Datum: scissors shut, pivot at the origin, tips towards +y, blades meeting at z = 0; sizes in mm.
- Joins the thumb to one blade of a pair of tailor's scissors and ends the closing stroke.
- The blade's steel tang fills z = 0 to 2.3. It forks at about (31, -50): a long prong, 3 to 5 wide, runs down to (25, -79), and a short one runs out to (44, -52). A hole 3 across sits at (28, -47.5).
- The other handle stops against this one at (20.7, -71). Its edge lies at x = 18 for y = -80 and x = 23 for y = -96. Skin must not be pinched there.
- A thumb up to 23 across goes through, with a soft lining round it, centred near (41, -73). It pushes 150 N towards -x, and pulls the other way to open.
- The handle must never work loose from the steel.
- Indoors, damp hands, hours of use.
- 100,000 a year, at low cost.

Plastic moulded straight round the tang needs no fasteners, and it fills the 3 mm hole as a locking pin. Polypropylene is cheap, light and unharmed by damp.

The web covers each face of the steel by 1.3 mm, 4.9 mm in all. Round the thumb it rises to a loop 11 mm thick, which gives the lining a broad seat. The mould parts at z = 0, the tang's own face, and the loop's inside has 2 degrees of draft both ways. A rib 1 mm high round its middle keys the lining and keeps about 1 mm of plastic between it and the long prong.

The stop is a flat pad at x = 20.7. The prong lies 1.2 mm behind it, so the plastic there has little depth to shrink or creep. Beyond the pad the outline falls back, which leaves about 4 mm between the loops for skin.

The model, in FreeCAD:

```python
"""Thumb handle."""

import math
import FreeCAD as App
import Part
from FreeCAD import Vector

BLADE_T = 2.3  # ground from 2.5 strip
EDGE = [(8.1, -12, 30), (5.8, 60, 2000), (0.9, 121.5, 1.1)]  # heel, belly and tip of the blank
BACK = [(-3.7, 106, 80), (-7.5, 58, 900)]
THUMB_POINT = [(*EDGE[2][:2], 0.9), (-4.3, 100, 110)]  # the thumb blade ends in a slimmer point than the finger blade
THUMB_SHANK = [(-8.6, -16, 14), (2.8, -30.8, 60), (20, -48.5, 6)]
THUMB_TANG = [(22, -72, 6), (24.2, -78.8, 1.2), (26.7, -78.2, 1.2), (25.3, -71.5, 20), (25.8, -60.5, 30), (31, -48.3, 6.5),
              (43.3, -53.8, 1.5), (44.9, -50.7, 1.5), (34.5, -45.2, 5)]  # a fork round the loop, which backs the stop and the thumb
THUMB_CRANK = (8.2, -15.2, 8)
THUMB_KEY = (28, -47.5)  # the hole that the handle's plastic fills
THUMB_HOLD = (22, -65)  # on the long prong, beside the stop: the thumb handle's origin, toward which it shrinks
KEY_D = 3
STOP_X, STOP_Y, STOP_L = 20.7, -71, 16  # where bump and pad meet, and the length over which they are flattened
PAD_X = STOP_X - 0.4
THUMB_WEB = [(32.5, -42.5), (27.5, -43.5), (24, -46.5), (23.5, -53.5), (23.2, -62.5), (23, -65.5), (PAD_X, -66), (PAD_X, -68.5),
             (PAD_X, -71), (PAD_X, -74.5), (23, -76), (23, -79), (24.5, -86.5), (25.5, -97), (35, -100.5), (51, -97.5),
             (62.5, -86), (62.5, -70.5), (52.5, -54), (38.5, -45)]
THUMB_SEAM = [(34, -49), (28.5, -54), (24.5, -67), (26.5, -82), (32, -90.5), (43, -93), (53.5, -88), (59.5, -76.5), (55, -65), (45, -54.5)]
COVER = 1.3  # plastic on each face of the tang
WEB_ROUND = 1  # how far the web's rounded edge falls back
LOOP_H = 5.5  # half the thickness over the loops
BEAD_W, BEAD_TOP = 2.1, 0.6  # the raised bead round the liner: at its foot, and its flat top
RIB_H, RIB_W, RIB_FOOT = 1, 6, 8  # keys the liner in the loop, and keeps it off the tang
DRAFT, STOP_DRAFT = 2, 1  # in the loop and on the stops


def rounded_outline(corners):
    """A closed outline through corners (x, y, radius)."""
    p = [Vector(x, y, 0) for x, y, _ in corners]
    arcs = []
    for i, (x, y, r) in enumerate(corners):
        to_last = (p[i - 1] - p[i]).normalize()
        to_next = (p[(i + 1) % len(p)] - p[i]).normalize()
        half = to_last.getAngle(to_next) / 2
        length = r / math.tan(half)
        start, end = p[i] + to_last * length, p[i] + to_next * length
        middle = p[i] + (to_last + to_next).normalize() * (r / math.sin(half) - r)
        arcs.append((start, middle, end))
    edges = []
    for arc, following in zip(arcs, arcs[1:] + arcs[:1]):
        edges.append(Part.Arc(*arc).toShape())
        edges.append(Part.LineSegment(arc[2], following[0]).toShape())
    return Part.Wire(edges)


def make_thumb_blade():
    """The thumb blade's blank, with the hole that keys the handle."""
    corners = [THUMB_CRANK, EDGE[1], *THUMB_POINT, BACK[1], *THUMB_SHANK, *THUMB_TANG]
    blank = Part.Face(rounded_outline(corners)).extrude(Vector(0, 0, BLADE_T))
    return blank.cut(Part.makeCylinder(KEY_D / 2, BLADE_T, Vector(*THUMB_KEY, 0)))


def inset(points, by):
    """Control points moved inward."""
    p = [Vector(x, y, 0) for x, y in points]
    normals = [Vector(a.y - b.y, b.x - a.x, 0).normalize() for a, b in zip(p, p[1:] + p[:1])]
    return [q + (m + n) * (by / (1 + m.dot(n))) for q, m, n in zip(p, normals[-1:] + normals, normals)]


def section(points, z):
    """The closed cubic B-spline with these control points, at height z."""
    curve = Part.BSplineCurve()
    curve.buildFromPoles([Vector(q.x, q.y, z) for q in points], True, 3)
    return Part.Wire([curve.toShape()])


def crown(fullness):
    """Rows (fall back, rise), each from 0 to 1, of a rounded edge that leaves the parting with draft. Fullness 2 is an ellipse."""
    turns = [math.radians(a) for a in (0, 4, 13, 26, 41, 56, 68, 78)]
    rows = [(1 - math.cos(a) ** (2 / fullness), math.sin(a) ** (2 / fullness)) for a in turns]
    return [((back + 0.1 * rise) / (rows[-1][0] + 0.1 * rows[-1][1]), rise / rows[-1][1]) for back, rise in rows]


def solid_handle(web, seam):
    """Web, bead and flat stop face, with the loop still filled."""
    lean = LOOP_H * math.tan(math.radians(STOP_DRAFT))
    halves = []
    for high in (BLADE_T + COVER, -COVER):
        sections = [section(inset(web, WEB_ROUND * back), high * rise) for back, rise in crown(3)]
        halves.append(Part.makeLoft(sections, True, False, False, 8))
    for high in (LOOP_H, -LOOP_H):
        sections = [section(inset(seam, (BEAD_W - BEAD_TOP) * back - BEAD_W), high * rise) for back, rise in crown(4)]
        halves.append(Part.makeLoft(sections, True, False, False, 8))
    body = halves[0]
    for half in halves[1:]:
        body = body.fuse(half)
    profile = [(lean, LOOP_H), (-1, LOOP_H), (-1, -LOOP_H), (lean, -LOOP_H), (0, 0), (lean, LOOP_H)]
    outline = Part.makePolygon([Vector(STOP_X + x, STOP_Y - STOP_L / 2, z) for x, z in profile])
    stop = Part.Face(outline).extrude(Vector(0, STOP_L, 0))
    return body.cut(stop)


def loop_room(seam):
    """The room in the loop, with draft to both sides and a rib round its middle."""
    lean = math.tan(math.radians(DRAFT))
    half = [(lean * (LOOP_H - z) + rib, z) for rib, z in ((RIB_H, 0), (RIB_H, RIB_W / 2), (0, RIB_FOOT / 2), (0, LOOP_H))]
    rows = [(by, -z) for by, z in half[:0:-1]] + half
    return Part.makeLoft([section(inset(seam, by), z) for by, z in rows], True, True)


steel = make_thumb_blade()
body, room = solid_handle(THUMB_WEB, THUMB_SEAM), loop_room(THUMB_SEAM)

result = body.cut(room).cut(steel).removeSplitter().translated(Vector(-THUMB_HOLD[0], -THUMB_HOLD[1], 0))
Part.show(result)
```
